This coupling carries the drive from a belt pulley to a removable sweeping roller. Datum: the inner face of the side plate that it passes through, outward positive, all on one axis.
- Roller: a 13 mm hexagon shaft with a chamfered end, which reaches to -5.1 mm. The roller's rubber ends at -12 mm.
- Its far end drops first when a cleaner takes the roller out, so the shaft must tilt out of the coupling, which stays behind.
- Bearings: one of 8 mm bore from -1.1 to 3.9 mm, and one of 6 mm bore from 14.3 to 19.3 mm.
- Pulley: 6 mm bore with a 0.5 mm flat, from 5.5 to 14 mm; 16 teeth of 3 mm pitch, so 7.64 mm pitch radius.
- Room inside the plate: 11.5 mm radius.
- Torque 0.2 N m, 0.6 N m at peak, at 1,000 rpm.
- Dust and some damp; 2,000 a year.

A hexagon socket, two journals and a flat on one axis would take several set-ups in metal. Moulded in PBT with 30% glass they come out together, and a core pin through the middle keeps the walls even.

The socket is 13.3 mm across flats for its last 3 mm, then flares to 15 mm at the mouth, about 12° a side, so the shaft can tilt out and find its way back. The cup's 10.5 mm radius leaves 1.8 mm of wall at the mouth's corners and 1 mm of room outside.

Behind it the diameters step down toward the pulley end, so bearings and pulley all go on from there: 8.04 mm, a light press in the first bearing, then about 6 mm. The flat runs on to the end, so the mould needs no slide. Across it the stub measures 5.4 mm. Taken as a round, 16 x 600 / (π x 5.4³) = 19 MPa of shear at peak. The belt bends it too: it pulls with 600 / 7.64 = 79 N, say 120 N with its tension, midway between bearings whose middles are 15.4 mm apart. That makes 120 x 8.35 x 7.05 / 15.4 = 459 N mm, and 32 x 459 / (π x 5.4³) = 30 MPa. Together they come to √(30² + 3 x 19²) = 45 MPa, which glass-filled PBT carries with its 130 MPa or so. The bending reverses at every turn, but even its peak stays below the 35 MPa or so that the plastic bears for millions of turns.

CAD program (CadQuery, mm):

```python
"""Dry coupling."""

import math
import cadquery as cq

VANE_ENDS = (-100, 83)
DRY_HEX = 13
DRIVE_X = 95


def cos(angle): return math.cos(math.radians(angle))


SMALL_BEARING = (13, 6, 5)
CUP_R = 10.5
CUP_FLOOR_X = DRIVE_X - 4.6
DRY_SHOULDER = DRIVE_X - 1.1
PULLEY_X = DRIVE_X + 5.5
CASE_BEARING_X = DRIVE_X + 14.3
COUPLING_ENDS = (VANE_ENDS[1] + 0.5, CASE_BEARING_X + SMALL_BEARING[2])


def make_dry_coupling():
    """It stays in the head. Its flared socket lets the shaft's hexagon tilt out.

    z points outward along the axis; the side plate's inner face, the brief's datum, is at z = 95 (DRIVE_X).
    """
    mouth, end = COUPLING_ENDS
    body = (
        cq.Workplane("YZ")
        .polyline([
            (1.2, mouth),
            (CUP_R, mouth),
            (CUP_R - 0.5, DRY_SHOULDER - 1.5),
            (5.3, DRY_SHOULDER - 1.5),
            (5, DRY_SHOULDER),
            (4.02, DRY_SHOULDER),
            (4.02, DRY_SHOULDER + 4.5),
            (3.7, PULLEY_X),
            (3.07, PULLEY_X),
            (2.99, CASE_BEARING_X),
            (2.99, end - 0.4),
            (2.6, end),
            (0.9, end),
        ])
        .close()
        .revolve(360, (0, 0, 0), (0, 1, 0))
    )

    # flat for the pulley
    flat = (
        cq.Workplane("XZ")
        .polyline([(2.55, PULLEY_X), (4, PULLEY_X), (4, end), (2.42, end)])
        .close()
        .extrude(4, both=True)
    )

    socket = (
        cq.Workplane("XY", origin=(0, 0, CUP_FLOOR_X - 3))
        .polygon(6, (DRY_HEX + 0.3) / cos(30))
        .extrude(3)
    )
    flare = (
        cq.Workplane("XY", origin=(0, 0, mouth))
        .polygon(6, (DRY_HEX + 2) / cos(30))
        .workplane(offset=CUP_FLOOR_X - 3 - mouth)
        .polygon(6, (DRY_HEX + 0.3) / cos(30))
        .loft(ruled=True)
    )
    return body.cut(flat).cut(socket).cut(flare)


result = make_dry_coupling()
```
